The robot's base ends at the rear in an open box. This part closes it and carries the cabinet's connectors. Take y from the box's middle plane and z from the floor.

The box's face is 144 mm wide, from z 14 to 208, and its opening 116 wide, from z 28 to 194. Six M5 threads stand at y ±65 and z 22, 111 and 200, under a 1 mm gasket.

Two upright bulkhead connectors stand side by side. Each has a 43 × 113 flange, needs a 35 × 86 opening and four M4 screws at 32 × 103, and is 49 wide over its levers. Its insert, 78 high, reaches 18 behind the flange. A 104 × 38 circuit board hangs 4 mm behind the panel's back on two standoffs, 96 apart, which are 8 long and start flush with the panel's front. An earth lead needs an M4 screw.

Plugs are latched by hand, amid dust and splashes. We need 200 a year.

The panel is a flat closure full of openings, so it is laser cut from S235 sheet, then tapped, tumbled and painted, but left bare round the earth thread. Nothing needs bending.

The sheet is 4 mm thick because the connector and earth screws thread straight into it: 4 / 0.7 gives almost six turns of M4, and no loose nuts in the box. The blank is 144 × 192, 1 mm short of the box at top and bottom.

The connectors stand at y ±33, z 111. That leaves 66 − 49 = 17 mm between their levers.

The board must share the opening with the connectors' inserts, which begin at z 72. Its standoff holes at y ±48, z 49 put it between z 30 and 68, so it clears the inserts by 4 mm and the opening's lower edge by 2. These two holes are reamed to Ø4.2 for pressed standoffs. The earth thread takes the free strip between the connectors, at z 130.

The part in CadQuery (millimetres):

```python
"""Connector panel, drawn flat: x is the brief's y, y is the brief's z, and z runs outward from the gasket."""

import cadquery as cq

PANEL_THICK = 4  # the connector panel, which is tapped
CLEAR = {2.5: 2.9, 3: 3.4, 4: 4.5, 5: 5.5, 6: 6.6, 8: 9, 10: 11, 12: 13.5}
BOX_HALF = 72
BOX_Z = (14, 208)
CONNECTOR = dict(y=33, z=111, screws=(32, 103), cut=(35, 86))  # bulkhead housing, size 16B
EARTH_AT = (0, 130)  # protective earth of the panel
BOARD = dict(z=49, screws=96)  # encoder backup board

PANEL_SCREWS = [(y, z) for y in (-65, 65) for z in (22, 111, 200)]
CONNECTOR_SCREWS = [(i * CONNECTOR["screws"][0] / 2, k * CONNECTOR["screws"][1] / 2) for i in (-1, 1) for k in (-1, 1)]
CONNECTOR_SCREW_D = 4
STANDOFF_D = 4.2

connectors = [(way * CONNECTOR["y"], CONNECTOR["z"]) for way in (-1, 1)]

panel_blank = (
    cq.Workplane("XY")
    .center(0, sum(BOX_Z) / 2)
    .rect(2 * BOX_HALF, BOX_Z[1] - BOX_Z[0] - 2)
    .extrude(PANEL_THICK)
    .edges("|Z")
    .fillet(3)
)

cutouts = (
    cq.Workplane("XY")
    .pushPoints(connectors)
    .rect(*CONNECTOR["cut"])
    .extrude(PANEL_THICK)
    .edges("|Z")
    .fillet(2)
)

piece = panel_blank.cut(cutouts)

# screws
piece = (
    piece.faces(">Z")
    .workplane(origin=(0, 0, PANEL_THICK))
    .pushPoints(PANEL_SCREWS)
    .hole(CLEAR[5])
)

# connector screws and earth screw
piece = (
    piece.faces(">Z")
    .workplane(origin=(0, 0, PANEL_THICK))
    .pushPoints([(cy + y, cz + z) for cy, cz in connectors for y, z in CONNECTOR_SCREWS] + [EARTH_AT])
    .hole(CONNECTOR_SCREW_D)
)

# standoffs
piece = (
    piece.faces(">Z")
    .workplane(origin=(0, 0, PANEL_THICK))
    .pushPoints([(way * BOARD["screws"] / 2, BOARD["z"]) for way in (-1, 1)])
    .hole(STANDOFF_D)
)

result = piece
```
